With this screw a child of three fixes the rescue basket to the tip of a toy ladder, and the basket swings on it. Datum: the ladder's left outer face, depth inwards, in mm.

- The ladder's left side has a plain 8.4 hole.
- The basket's lug, with an 8.4 bore, lies between depths 4.6 and 15.4.
- A nut in the right side has three ridges between 15.6 and 19, for a thread of 8 outside diameter, 6 root and 2.5 pitch.
- The right outer face is at 20. Nothing may stand out there.
- The flat round the hole is 11.2 across.
- Driver: a cross tip for slots 2 wide, up to 0.1 N m when powered.
- One per toy, 100,000 a year.

The screw is also a pivot, so most of it should be smooth. The shank is 8 mm in diameter and 19.5 mm long, which ends 0.5 mm inside the ladder's far face. Only about the last 7 mm is threaded, enough to cover the nut, and the basket turns mainly on the plain part. A bevelled tip helps a small hand find the hole.

I choose polypropylene: it is tough, and it slides easily in the coarse thread. Two mould halves form the thread, so nothing has to be unscrewed.

A solid 8 mm shank would sink and cool slowly, so a pin cores it from the tip, with a bore of 3.6 mm. That leaves 1.2 mm under the thread's root and a 1.6 mm web below the cross.

The domed head is 11 mm across and 3 mm high. Its cross is 2 mm wide and 2.4 mm deep.

CAD program (build123d, mm):

```python
"""Basket screw. The head's underside, at z = 0, seats on the ladder's left outer face; depth inwards runs along -z."""

from math import cos, radians, sin, tan
from build123d import *

DRAFT, FINE = 1, 0.5  # degrees, on walls and on ribs and bores
THIN = 1.6
THREAD_D = 8
THREAD_ROOT = 6
PITCH = 2.5
SCREW_CORE = 3.6
BASKET_SCREW = (19.5, 7.5, 11, 3)
HEAD_AF, FLANGE_T, HEAD_DOME, CROSS_W = 12, 2, 1.6, 2
SIDE = Plane.YZ


def cut(shapes):
    add(shapes, mode=Mode.SUBTRACT)


def polar(radius, angle):
    return radius * cos(radians(angle)), radius * sin(radians(angle))


def outline(corners, inset=0):
    with BuildSketch() as sketch:
        Polygon(*[corner[:2] for corner in corners], align=None)
        for u, v, radius in (corner for corner in corners if corner[2:]):
            fillet(sketch.vertices().sort_by_distance((u, v, 0))[0], radius)
        if inset:
            offset(amount=-inset, kind=Kind.INTERSECTION)
    return sketch.face()


def hexagon(across):
    return [polar(across / 2 / cos(radians(30)), angle) for angle in range(0, 360, 60)]


def prism(shape, span, taper=FINE, on=Plane.XY):
    """A face, or corners, extruded over span; it narrows towards the span's end."""
    face = shape if isinstance(shape, Face) else outline(shape)
    solid = Solid.extrude(Pos(Z=span[0]) * face, (0, 0, span[1] - span[0]))
    if taper:
        neutral = Plane((0, 0, span[0]), z_dir=(0, 0, span[1] - span[0]))
        solid = solid.draft(solid.faces() - solid.faces().filter_by(Plane.XY), neutral, taper)
    return on.location * solid


def block(xs, ys, zs, r=0, taper=FINE):
    """A drafted box; one number for xs or ys is a half width."""
    (x0, x1), (y0, y1) = (v if isinstance(v, tuple) else (-v, v) for v in (xs, ys))
    return prism([(x, y, r)[:3 if r else 2] for x, y in ((x0, y0), (x1, y0), (x1, y1), (x0, y1))], zs, taper)


def post(d, span, at=(0, 0), taper=FINE, on=Plane.XY):
    return prism(Pos(*at) * Face(Wire.make_circle(d / 2)), span, taper, on)


def turned(corners):
    return Solid.revolve(Plane.XZ * outline(corners), 360, Axis.Z)


def blunt(solid, radius, end=-1, axis=Axis.Z):
    return solid.fillet(radius, solid.faces().sort_by(axis)[end].edges())


def helix(radii, slack, turns):
    """Part of a right-hand thread's groove, less slack on each flank."""
    half = [0.45 + (r - THREAD_ROOT / 2) * tan(radians(30)) - slack for r in radii]
    section = outline([(radii[0], -half[0]), (radii[1], -half[1]), (radii[1], half[1]), (radii[0], half[0])])
    return Solid.sweep(Plane.XZ * section, Edge.make_helix(PITCH, PITCH * turns, radii[0]), is_frenet=True)


def play_screw(length, threaded, head_d, head_h, flanged=False):
    crown, depth = (HEAD_AF + 2 if flanged else head_d) / 2, min(head_h - 0.6, 4.5)
    with BuildPart() as screw:
        add(turned([(0, 0), (THREAD_D / 2, 0), (THREAD_D / 2, 0.6 - length), (THREAD_D / 2 - 0.6, -length), (0, -length)]))
        groove = helix((THREAD_ROOT / 2, THREAD_D / 2 + 0.1), 0, 1)
        first = int((length - threaded) / PITCH) + 2
        for k in range(first, int(length / PITCH) + 3):
            cut(Pos(Z=-k * PITCH) * groove)
        with BuildSketch(Plane.XZ):
            with BuildLine():
                dome = TangentArc((0, head_h), (crown - 0.1, head_h - HEAD_DOME), tangent=(1, 0))
                Polyline(dome @ 1, (crown, 0), (0, 0), dome @ 0)
            make_face()
        revolve(axis=Axis.Z)
        if flanged:
            cut(post(head_d, (0, head_h), taper=0) - prism(hexagon(HEAD_AF), (0, head_h), DRAFT))
            add(blunt(post(head_d, (0, FLANGE_T), taper=DRAFT), 0.5))
        arm = prism([(-crown + 0.6, head_h), (-1.8, head_h - depth), (1.8, head_h - depth), (crown - 0.6, head_h)], (-2, 2), 0, SIDE)
        with PolarLocations(0, 2, 30, 180):
            cut(arm & block(CROSS_W / 2, 9, (head_h, 0), taper=2))
        cut(post(SCREW_CORE, (-length, head_h - depth - THIN)))
    return screw.part


result = play_screw(*BASKET_SCREW)
```
